Two of these go on each forearm, 400 a year, one per side; the second is turned over about the forearm's long axis. Each closes a belt drive in a pocket 75 mm high. Datum: the forearm's milled side face and the wrist axis. In that face the opening is wider than the pocket at two places: 86 mm high from 96 to 144 mm back, for the motors, and on one of the two sides out to 43 mm from the wrist axis, at four screws.

The forearm's skin, which the cover continues, is 9 mm above that face and 104 mm high, and ends in a half round of 49 mm radius about the wrist axis. Another cover begins 188 mm back.

Under it, two pulleys with their shafts reach 5 mm above the face. One is on the wrist axis, 32 mm across. The other is 119.7 mm back and 21 mm below, 28 mm across.

M3 threads: 175 and 90 mm back at ±43 mm height, 12 mm back at ±42, and 42 mm ahead at 0. One more is on a pillar whose top is 1 mm above the face, 57 mm back and 21 mm above. A gasket takes 0.85 mm. IP54; hoses are tied to the outside.

There are only 4 mm between the pulleys and the outer skin, and wall and clearance must share them. I make the cover a sand casting in A356, since it has to blend with a rounded forearm and 400 a year doesn't pay for a die.

The general wall is 3.2 mm, which puts the cast recess 5.8 mm above the forearm's face. That would leave the pulleys 0.8 mm, too little beside a cast surface. Two round rooms, 38 and 30 mm across, are therefore milled to 6.5 mm. They give 1.5 mm of clearance and keep 2.5 mm of wall.

The rim is faced for the gasket. It runs out to the skin, which leaves the gasket 5 mm of land beside the motors' opening and nearly 3 mm at the four screws. Seven M3 screws run round it, and an eighth on an 11 mm boss holds the long middle down on its pillar. That one goes through the cover inside the gasket, and the 0.2 mm round its shank would let splashes in to the belt. It therefore goes in with liquid sealant under its head, fresh each time the cover has been off. All heads sit in 6.5 mm counterbores with about 3 mm under them. Those round the rim still stand out a little where the skin curves away. The edge toward the next cover stays as cast and keeps half of a 1 mm seam.

CAD program (build123d, mm):

```python
"""Belt cover, as it sits on the side that faces -y, with z up. The wrist axis is at x = 515, z = 0, and the forearm's milled side face at y = -52."""

import math
from collections import namedtuple
from functools import cache
from build123d import *

FOREARM_L = 515
STOCK = 2  # machining stock on castings
DRAFT = 1.5
LEAD = 0.5  # lead-in of seats and spigots
CAST_SEAM = 1
GASKET_GAP = 0.85
NEAR = -1
PITCH = {3: 0.5, 4: 0.7, 5: 0.8, 6: 1, 8: 1.25, 10: 1.5, 12: 1}
CLEAR = {3: 3.4, 4: 4.5, 5: 5.5, 6: 6.6, 8: 9, 10: 11}
Holes = namedtuple("Holes", "seats d depth kind sink fine", defaults=["clear", None, None])
Bore = namedtuple("Bore", "at d depth above lead", defaults=[0, LEAD])
Notch = namedtuple("Notch", "at length depth")
NOTCH_W = 4


def facing(x, y, z, way, along=(1, 0, 0)):
    return Plane((x, y, z), along, way).location


def flank(side, y, x=0, z=0):
    """On the face y from the arm's plane, looking out to that side."""
    return facing(x, side * y, z, (0, side, 0))


FORE_ROWS = [(95, -52, 52, 52, 52, 51), (125, -52, 52, 52, 52, 51), (175, -53, 52, 57, 57, 32), (233, -52, 52, 61, 61, 17), (300, -52, 52, 61, 61, 16),
             (400, -52, 52, 61, 61, 16), (460, -51, 51, 61, 61, 15), (FOREARM_L, -49, 49, 61, 61, 14)]
SIDE_Y = 52
SIDE_OUT = 61
PRONG_FLOOR = 43
SHORT_COVER_X, LONG_COVER_X = 233, 327
LONG_COVER_SCREWS = [*((x, z) for x in (340, 425) for z in (-43, 43)), (503, -42), (503, 42), (557, 0)]
# The middle screw lies inside the gasket, so it goes in with liquid sealant under its head
MIDDLE_SCREW, MIDDLE_BOSS_D, PILLAR = (458, 21), 11, (5.5, 10, 5)  # the pillar under it: across flats, length, stud
SIDE_COVER_WALL, SIDE_COVER_GRIP = 3.2, 3
PULLEY_ROOM_Y, PULLEY_ROOMS = 58.5, (30, 38)  # milled into the belt cover over both pulleys
BELT_BAY = (346, 75)  # where it starts, height
VALVE_X = 280
WRIST_MOTOR_X = 395.3
WRIST_MOTOR_Z = 21


def cover_holes(side, y, places, size, grip, sink, height):
    return Holes([flank(side, y + GASKET_GAP + grip, x, z) for x, z in places], CLEAR[size], grip + 1, sink=(sink, height))


LONG_COVER_HOLES = cover_holes(NEAR, SIDE_Y, [*LONG_COVER_SCREWS, MIDDLE_SCREW], 3, SIDE_COVER_GRIP, 6.5, 6)
LONG_COVER_INSIDE = [*(Bore(facing(x, -PULLEY_ROOM_Y, z, (0, 1, 0)), d, 0, 1.5, 0) for (x, z), d in zip(((WRIST_MOTOR_X, -WRIST_MOTOR_Z), (FOREARM_L, 0)), PULLEY_ROOMS)),
                     Bore(facing(MIDDLE_SCREW[0], -PRONG_FLOOR - PILLAR[1], MIDDLE_SCREW[1], (0, 1, 0)), MIDDLE_BOSS_D + 3, 0, 1, 0)]


def turned(profile, at=Location(), mode=Mode.ADD):
    """Revolves (radius, z) points about the z axis of a place."""
    with BuildPart() as ring:
        with BuildSketch(Plane.XZ):
            Polygon(*profile, align=None)
        revolve(axis=Axis.Z)
    add(ring.part.moved(at), mode=mode)


def rod(at, d, z0, z1, mode=Mode.ADD, draft=0):
    """A round boss or hole, d across at z0, that narrows toward z1 by the draft."""
    turned([(0, z0), (d / 2, z0), (d / 2 - abs(z1 - z0) * math.tan(math.radians(draft)), z1), (0, z1)], at, mode)


def pitch_of(holes):
    return holes.fine or PITCH[holes.d]


def pilot_drill(holes):
    """Diameter and depth of the hole that is drilled before it is tapped or reamed."""
    under, beyond = (pitch_of(holes), 2 * pitch_of(holes)) if holes.kind == "tap" else (0.2, 1) if holes.kind == "ream" else (0, 0)
    return round(holes.d - under, 2), holes.depth + beyond


def hole_profile(holes):
    r, depth = holes.d / 2, holes.depth
    above = [(holes.sink[0] / 2, 0), (holes.sink[0] / 2, holes.sink[1]), (0, holes.sink[1])] if holes.sink else [(r, 0.5), (0, 0.5)]
    if not depth:
        return [(0, 0), *above]
    if holes.kind in ("tap", "ream"):
        core, floor = pilot_drill(holes)[0] / 2, -pilot_drill(holes)[1]
        return [(0, floor), (core, floor), (core, -depth), (r, -depth), (r, 0), *above]
    if holes.kind == "countersink":
        return [(0, -depth), (r, -depth), (r, r - holes.sink[0] / 2), *above]
    return [(0, -depth), (r, -depth), (r, 0), *above]


def machine(*features):
    """Cuts seats, notches and holes into the part that is being built."""
    for feature in features:
        if isinstance(feature, Bore):
            r, lead, depth, above = feature.d / 2, feature.lead, feature.depth, feature.above
            wall = [(r, -lead), (r + lead, 0)] if lead else []
            turned([(0, -depth), (r, -depth), *wall, *([(r + lead, above)] if above or not lead else []), (0, above)], feature.at, Mode.SUBTRACT)
        elif isinstance(feature, Notch):
            with BuildSketch(Plane(feature.at).offset(STOCK), mode=Mode.PRIVATE) as slot:
                with Locations((feature.length / 2, 0)):
                    SlotCenterToCenter(feature.length, NOTCH_W)
            extrude(slot.sketch, -STOCK - feature.depth, mode=Mode.SUBTRACT)
        else:
            with BuildPart() as drill:
                turned(hole_profile(feature))
            with Locations(*feature.seats):
                add(drill.part, mode=Mode.SUBTRACT)


def faired(rows, count):
    """Rows at even steps, on curves through the given ones that never overshoot."""
    steps = [math.hypot(b[0] - a[0], max(abs(v - u) for u, v in zip(a[1:5], b[1:5]))) for a, b in zip(rows, rows[1:])]
    rates = [[(v - u) / h for u, v in zip(a, b)] for a, b, h in zip(rows, rows[1:], steps)]
    slopes = [rates[0], *([2 * p * q / (p + q) if p * q > 0 else 0 for p, q in zip(a, b)] for a, b in zip(rates, rates[1:])), rates[-1]]
    out = []
    for i in range(count):
        s, k = i * sum(steps) / (count - 1), 0
        while k < len(steps) - 1 and s > steps[k]:
            s, k = s - steps[k], k + 1
        t, h = s / steps[k], steps[k]
        out.append([(1 + 2 * t) * (1 - t) ** 2 * a + t * (1 - t) ** 2 * h * p + t * t * (3 - 2 * t) * b + t * t * (t - 1) * h * q
                    for a, b, p, q in zip(rows[k], rows[k + 1], slopes[k], slopes[k + 1])])
    return out


def limb_section(x, z0, z1, near_w, far_w, r):
    """A rounded rectangle whose top and bottom fall away from the parting at y = 0."""
    lean, edges = math.radians(DRAFT + 0.5), []
    r = min(r, near_w - 0.8, far_w - 0.8, (z1 - z0) / 2 - 1)
    for side, w, (first, last) in ((1, far_w, (z1, z0)), (-1, near_w, (z0, z1))):
        arcs = []
        for z, way in ((first, side), (last, -side)):
            centre = z - way * ((w - r) * math.tan(lean) + r / math.cos(lean))
            arcs.append([Vector(x, side * (w - r + r * math.sin(a)), centre + way * r * math.cos(a)) for a in (lean, math.pi / 4, math.pi / 2)])
        edges += [Edge.make_line((x, 0, first), arcs[0][0]), Edge.make_three_point_arc(*arcs[0]), Edge.make_line(arcs[0][2], arcs[1][2]),
                  Edge.make_three_point_arc(*arcs[1][::-1]), Edge.make_line(arcs[1][0], (x, 0, last))]
    return Wire(edges)


def limb(rows, start=False, end=False, count=22):
    """A link lofted along x through its rows; start and end close it with half a barrel about y."""
    body = Solid.make_loft([limb_section(*row) for row in faired(rows, count)])
    for wanted, row, way in ((start, rows[0], -1), (end, rows[-1], 1)):
        if wanted:
            half = Face(limb_section(*row)).split(Plane.XY, Keep.TOP)
            body = body.fuse(Solid.revolve(half, 180, Axis((row[0], 0, 0), (0, way, 0))))
    return body


def finished_cover(blank, seam, *features):
    """A cast cover with its rim milled flat and its screw holes sunk."""
    with BuildPart() as part:
        add(blank)
        split(bisect_by=Plane(seam).offset(GASKET_GAP))
        machine(*features)
    return part.part


@cache
def forearm_skin():
    return limb(FORE_ROWS, end=True, count=26)


def belt_bay(side, floor, grow=0):
    """The pocket of a prong, as a sketch on its floor."""
    start, height = BELT_BAY
    with BuildSketch(Plane(flank(side, floor))) as bay:
        with Locations(((start + FOREARM_L) / 2, 0)):
            RectangleRounded(FOREARM_L - start + 2 * grow, height + 2 * grow, 9 + grow)
        with Locations((FOREARM_L - height / 2, 0)):
            SlotCenterToCenter(height, height + 2 * grow)
    return bay.sketch


def side_cover_recess(long, y):
    if long:
        return belt_bay(NEAR, y, -1)
    with BuildSketch(Plane(flank(NEAR, y, VALVE_X))) as recess:
        RectangleRounded(LONG_COVER_X - SHORT_COVER_X - 9, BELT_BAY[1] - 4, 6)
    return recess.sketch


SIDE_RIM = SIDE_Y + GASKET_GAP - STOCK


def side_cover_body(long):
    x0, x1 = (LONG_COVER_X + CAST_SEAM / 2, 600) if long else (SHORT_COVER_X + CAST_SEAM, LONG_COVER_X - CAST_SEAM / 2)
    with BuildPart() as part:
        add(forearm_skin())
        with BuildSketch(Plane.XY):
            Polygon((x0, -SIDE_RIM), (x1, -SIDE_RIM), (x1 - 0.5, -70), (x0 + 0.5, -70), align=None)
        extrude(amount=80, both=True, mode=Mode.INTERSECT)
    return part.part


def side_cover_room(long):
    with BuildPart() as room:
        extrude(side_cover_recess(long, SIDE_RIM), SIDE_OUT - SIDE_COVER_WALL - SIDE_RIM, taper=3)
        if long:
            rod(flank(NEAR, 0, *MIDDLE_SCREW), MIDDLE_BOSS_D, SIDE_OUT, SIDE_RIM - 1, Mode.SUBTRACT, 3)
    return room.part


@cache
def side_cover_blank(long):
    return side_cover_body(long).cut(side_cover_room(long))


result = finished_cover(side_cover_blank(True), flank(NEAR, SIDE_Y), LONG_COVER_HOLES, *LONG_COVER_INSIDE)
```
